- Holds one front leg of a small three-legged machine under its hollow base. The user pushes the leg in and pulls it out by hand, at any turn.
- Datum: the point where the leg's axis meets the plane of the base's rim. The axis leans 25° from vertical.
- Leg: steel tube, 28 mm plus 0.06 mm of powder coat all round. Its end must stop 50 mm up the axis. A groove 3 mm wide and 0.6 mm deep runs round it, 6 mm below that end.
- Base: four bosses end on a level plane 45 mm above the rim, piloted for 2.9 mm screws. They lie ±14 mm along the lean and ±23 mm across it from the axis. Nothing may stand below the rim.
- Load: up to 17 N upward at the foot, 195 mm outboard, when the machine rocks onto two legs. The leg weighs about 3.5 N and mustn't drop out when the machine is lifted; aim for a pull of 25 to 45 N.
- 60,000 a year.

The foot's load puts 17 × 0.195 = 3.3 N m into the socket. I guide the leg over 48 mm, so each end of the bore carries about 70 N.

Glass-filled nylon, injection moulded, is stiff enough for that and still springs. A plain drafted bore would be loose at one end. Here six strips draw upward and the rest of the bore draws downward, so it measures 28.5 mm at both the mouth and the stop, 0.38 mm over the coated leg.

Two ribs stop the leg. Two catches, 6 mm wide and 15.5 mm long, reach 0.55 mm into the groove. To pass the coated leg they spring back 0.61 mm, and so bend by about 1.5 × 1.7 × 0.61 / 15.5² = 0.65%. Their barbs are sloped on both sides, so the leg clicks in and pulls out, and the groove lets it sit at any turn. The pull itself is to be tested.

A level flange, 46 × 56 × 3 mm, takes the four screws from below. The tube ends 0.5 mm inside the rim.

The model, in CadQuery:

```python
"""Front leg socket, in the leg's frame: the origin is the datum, z runs up the leg's axis, and x points outward along the lean. The level flange therefore stands at 25 degrees to XY."""

import math
import cadquery as cq

THIN = 2.0
DRAFT = 0.7
CLEAR = 3.3
BASE_TOP = 483
BASE_HIGH = 58
LEG_D = 28
LEG_LONG = 506
GROOVE_DROP = 6
LEGS = [(72, -56, -53, 25), (72, 56, 53, 25), (-144, 0, 180, 29)]  # x and y at the rim, heading, splay
SOCKET_MOUTH, SOCKET_GRIP, SOCKET_FLANGE, SOCKET_THICK = 2, LEG_D + 0.5, (46, 56), 3  # at both ends, the bore is a slip fit on the leg's powder coat
CATCH_LONG, CATCH_WIDE, CATCH_BACK, CATCH_BARB, CATCH_ANGLE = 15.5, 6, 16.1, 0.55, 50  # each bends by 0.65%, and the pair should let a leg go at 25 to 45 N, seven times its weight or more
SOCKET_SCREWS = [(x, y) for x in (-14, 14) for y in (-23, 23)]
FOOT_D = 40
FOOT_SOLE = 5
FOOT_EDGE = 4
AXIS_DROP = 10
PIN_D = 6
BRACKET_TOP = -AXIS_DROP - PIN_D / 2


def sin(angle):
    return math.sin(math.radians(angle))


def cos(angle):
    return math.cos(math.radians(angle))


def tan(angle):
    return math.tan(math.radians(angle))


def leg_reach(splay):
    """From the base's rim to the sole, along a leg."""
    sole_high = (FOOT_D / 2 - FOOT_EDGE) * sin(splay) + FOOT_EDGE * (1 - cos(splay))
    return (BASE_TOP - BASE_HIGH - sole_high) / cos(splay)


def socket_seat(splay):
    """In a leg's frame: the level face of its socket's flange, which lies on four bosses of the base."""
    return cq.Plane((0, 0, (BASE_HIGH + BRACKET_TOP) / cos(splay)), (cos(splay), 0, -sin(splay)), (sin(splay), 0, cos(splay)))


def socket_levels(splay):
    """In a leg's frame: the leg's upper end, and the crest of the catches' barbs, whose backs lie against the groove's upper edge."""
    stop = LEG_LONG + FOOT_SOLE - leg_reach(splay)
    return stop, stop - GROOVE_DROP - CATCH_BARB / tan(CATCH_ANGLE)


def post(d, z0, z1, draft=DRAFT):
    """A round post of diameter d at z0, which narrows toward z1; a negative draft widens it."""
    high = z1 - z0
    return cq.Workplane(obj=cq.Solid.makeCone(d / 2, d / 2 - high * tan(draft), high, cq.Vector(0, 0, z0)))


def slab(x0, x1, y0, y1, z0, z1, draft=0.5):
    """A block of that outline at z0, which widens toward z1."""
    lean = (z1 - z0) * tan(draft)
    return (
        cq.Workplane(origin=((x0 + x1) / 2, (y0 + y1) / 2, z1))
        .rect(abs(x1 - x0) + 2 * lean, abs(y1 - y0) + 2 * lean)
        .extrude(z0 - z1, taper=draft)
    )


def turned(body, angle):
    return body.rotate((0, 0, 0), (0, 0, 1), angle)


def catch_room(splay):
    """The slots beside a socket's two catches, the rooms behind them and the channels over them."""
    crest, half = socket_levels(splay)[1], CATCH_WIDE / 2
    slots = [slab(s * half, s * (half + THIN), 12, 18.5, crest - CATCH_LONG, 70) for s in (1, -1)]
    rooms = [slab(-half - 0.5, half + 0.5, y, out, z, 70) for y, out, z in ((CATCH_BACK, 18.5, crest - CATCH_LONG), (12.5, 17, crest + 1.4))]
    return [turned(room, a) for a in (0, 180) for room in slots + rooms]


def socket_blades(reach):
    """Six strips of a socket's bore that draw upward, while the rest draws downward, so that it is as tight at the mouth as at the stop."""
    return [turned(slab(10, reach, -1.5, 1.5, SOCKET_MOUTH, 70), 60 * k) for k in range(6)]


splay = LEGS[0][3]

seat, top, (stop, crest) = socket_seat(splay), 70, socket_levels(splay)
middle, wide, tip = seat.origin.z, SOCKET_GRIP + 2 * (stop - SOCKET_MOUTH) * tan(0.5), LEG_D / 2 - CATCH_BARB

# the flange and its screw slots draw downward
high = 33
lean = high * tan(DRAFT)
outline = cq.Sketch().rect(SOCKET_FLANGE[0] * cos(splay), SOCKET_FLANGE[1]).vertices().fillet(5)
screw_slots = (
    cq.Workplane(origin=(0, 0, middle + 15 - high))
    .pushPoints([(x * cos(splay) - SOCKET_THICK / 2 * sin(splay), y) for x, y in SOCKET_SCREWS])
    .slot2D(CLEAR * cos(splay) + SOCKET_THICK * sin(splay) + 2 * lean, CLEAR - 0.2 + 2 * lean)
    .extrude(high, taper=DRAFT)
)
flange = (
    cq.Workplane(origin=(0, 0, middle + 15))
    .placeSketch(outline)
    .extrude(-high, taper=DRAFT)
    .cut(screw_slots)
    .intersect(cq.Workplane(seat).rect(120, 120).extrude(-SOCKET_THICK))
)

bore = post(wide, SOCKET_MOUTH, top, 0.5)
for blade in socket_blades(LEG_D):
    bore = bore.cut(blade)
for blade in socket_blades(SOCKET_GRIP / 2):
    bore = bore.union(blade)
bore = bore.union(post(wide + 0.8, SOCKET_MOUTH, SOCKET_MOUTH + 2, 30))
for a in (150, 210):
    bore = bore.cut(turned(slab(11.5, 17, -1.1, 1.1, stop, top, 0.55), a))
barb = (
    cq.Workplane("YZ")
    .polyline([(tip + 1.2, crest - 3.1), (tip + 1.2, crest + 1.2 / tan(CATCH_ANGLE)), (tip, crest), (tip, crest - 0.5)])
    .close()
    .extrude(CATCH_WIDE / 4, both=True)
)
bore = bore.cut(barb).cut(barb.mirror("XZ"))

tube = post(wide + 2 * THIN, SOCKET_MOUTH, top, -DRAFT).intersect(
    cq.Workplane(seat).rect(180, 120).extrude(0.5 - (BASE_HIGH + BRACKET_TOP))
)
socket = flange.union(tube)
for room in (bore, *catch_room(splay)):
    socket = socket.cut(room)

result = socket
```
